Design the removable cover for a slot, 93 mm wide, in each flank of a demolition cutter's frame, behind which lie a valve and its hoses. Two cross bars carry it, with M8 threads 26 mm to each side of the slot's middle, in rows 13 and 185 mm above the lower bar's bottom edge; at least 240 mm of the slot from that edge up has to be shut. Rubble falls against it, a cylinder passes close outside, 12 mm from the frame plates' edges at the nearest, so it should lie between these edges, which stand 5 mm out from the bars' faces, and a mechanic takes it off with a spanner from the side. Yearly need: 200.

The cover has to stop rubble and come off quickly, so a flat plate with four bolts is enough. It is laser-cut from 4.8 mm S355 and painted. At about 0.9 kg it is easily held in one hand while the other turns the spanner.

It is 91 mm wide, which leaves 1 mm on each side of the slot. The cover drops between the frame plates and lies flush with their thick edges. Only the bolts' heads, 5.3 mm high, stand out, by 5 mm, which leaves at least 7 mm to the cylinder. A broad blow from the side meets them before the edges, and the bars right behind them bear it. The length of 254 mm covers the valve and the hose ends.

Four 9 mm holes match the M8 threads and leave 1 mm for the bars' welding tolerance. Their rows are 13 and 185 mm from the lower end, where the bars are, so the upper 69 mm is free beyond the last row. The corners have a 5 mm radius for safe handling.

The model, in CadQuery:

```python
"""Side cover. The origin is in the middle of its inner face; x runs down, so the lower end is at x = 127, and z runs outward."""

import cadquery as cq

M8_CLEAR = 9
LASER_5 = 4.76

SIDE_COVER = (254, 91)
SPACERS_AT = (-58, 114)
SIDE_SCREW_Y = 26

SIDE_SCREWS = [(x, y) for x in SPACERS_AT for y in (-SIDE_SCREW_Y, SIDE_SCREW_Y)]
thickness = LASER_5
diameter = M8_CLEAR

result = (
    cq.Workplane("XY")
    .rect(*SIDE_COVER)
    .extrude(thickness)
    .edges("|Z")
    .fillet(5)
    .faces(">Z")
    .workplane(origin=(0, 0, 0))
    .pushPoints(SIDE_SCREWS)
    .hole(diameter)
)
```
